In a four-stage servo train, this pinion turns freely on a fixed pin and passes the drive from its own wheel to the next gear. Heights are from its lower end.

- Pin: hardened, 1.99 mm. Play here reaches the output divided by 40.
- It carries a brass wheel at its lower end, up to height 1.2, which must not slip at 33 mN m.
- It drives a wheel of module 0.3, 36 teeth, shift -0.7, 20° pressure angle, at 7.05 mm centres, between heights 1.5 and 3.0; that wheel floats 0.1 upward.
- A shim rests on its upper end at 3.1.
- About 4,200 rpm at full speed, greased.
- The shop cannot hone a 2 mm bore after hardening.

The centres call for 11 teeth, shifted by +0.7 to suit the wheel. That shift also makes room for the pin: the root circle grows from 2.55 to 2.97 mm and leaves 0.475 mm of steel round the bore.

The bore is 2.02 mm, reamed before hardening. Its 0.03 mm of play allows for movement in the furnace, and it costs almost nothing at the output.

I hob the teeth right through and turn the lower 1.2 mm down to 3.7 mm. These stubs of teeth key the wheel, so no separate flat or pin is needed, and their 0.3 mm chamfer starts the press fit. The 1.9 mm of full teeth above covers the mating face. The tooth force is 33 / 1.65 = 20 N on small, fast teeth, so they are case-hardened 16MnCr5.

CAD program (OpenSCAD, mm):

```openscad
// First pinion.

$fn = 96;
eps = 0.01;

LEAD_IN = 0.3;
FINE_LEAD_IN = 0.15;  // the fine one where a wall or seat is under 1
MESH_2 = [0.3, 11, 0.7];  // module, count, shift
TOPPING = 0.1;  // pinions are shifted out and topped, wheels are shifted in
PRESSURE_ANGLE = 20;
BACKLASH = 0.01;  // with the play of pin and journals, 0.7 degrees of lash at the horn

FIRST_BORE = 2.02;  // the fast gear runs looser: its play reaches the horn divided by 40
FIRST_L = 3.1;
FIRST_SEAT_L = 1.2;
FIRST_SEAT_D = 3.7;

FLANK_STEPS = 16;
ROOT_STEPS = 4;

function tip_d(gear) = gear[0] * (gear[1] + 2 + 2 * gear[2]) - (gear[2] > 0 ? TOPPING : 0);
function root_d(gear) = gear[0] * (gear[1] - 2.5 + 2 * gear[2]);
function polar(r, angle) = [r * cos(angle), r * sin(angle)];

// Involute outline with a tooth on +X.
module teeth(gear) {
    count = gear[1];
    alpha = PRESSURE_ANGLE;
    pitch = gear[0] * count / 2;
    base = pitch * cos(alpha);
    root = root_d(gear) / 2;
    tip = tip_d(gear) / 2;
    thick = gear[0] * (PI / 2 + 2 * gear[2] * tan(alpha)) - BACKLASH;

    function roll(r) = acos(base / max(r, base));
    function half(r) =
        (thick / 2 / pitch + tan(alpha) - tan(roll(r))) * 180 / PI - alpha + roll(r);

    radii = [for (k = [0:FLANK_STEPS]) root + (tip - root) * k / FLANK_STEPS];
    step = 360 / count;
    gap = step - 2 * half(root);

    polygon([
        for (k = [0:count - 1])
            let (mid = k * step)
            each concat(
                [for (r = radii) polar(r, mid - half(r))],
                [polar(tip, mid)],
                [for (i = [FLANK_STEPS:-1:0]) polar(radii[i], mid + half(radii[i]))],
                [for (j = [1:ROOT_STEPS - 1]) polar(root, mid + half(root) + gap * j / ROOT_STEPS)]
            )
    ]);
}

// The lead-in of a bore d that opens at height z and runs up (way 1) or down (-1).
module mouth(d, z, way, size = LEAD_IN) {
    translate([0, 0, z])
        mirror([0, 0, way < 0 ? 1 : 0])
            translate([0, 0, -eps])
                cylinder(h = size + 2 * eps, r1 = d / 2 + size + eps, r2 = d / 2 - eps);
}

module first_pinion() {
    length = FIRST_L;
    seat = FIRST_SEAT_D / 2;
    seat_l = FIRST_SEAT_L;
    bore = FIRST_BORE;
    tip = tip_d(MESH_2);

    difference() {
        linear_extrude(length) teeth(MESH_2);

        rotate_extrude()
            polygon([
                [seat - LEAD_IN - eps, -eps],
                [tip, -eps],
                [tip, seat_l],
                [seat, seat_l],
                [seat, LEAD_IN]
            ]);

        translate([0, 0, -eps]) cylinder(h = length + 2 * eps, d = bore);
        mouth(bore, 0, 1, FINE_LEAD_IN);
        mouth(bore, length, -1, FINE_LEAD_IN);
    }
}

first_pinion();
```
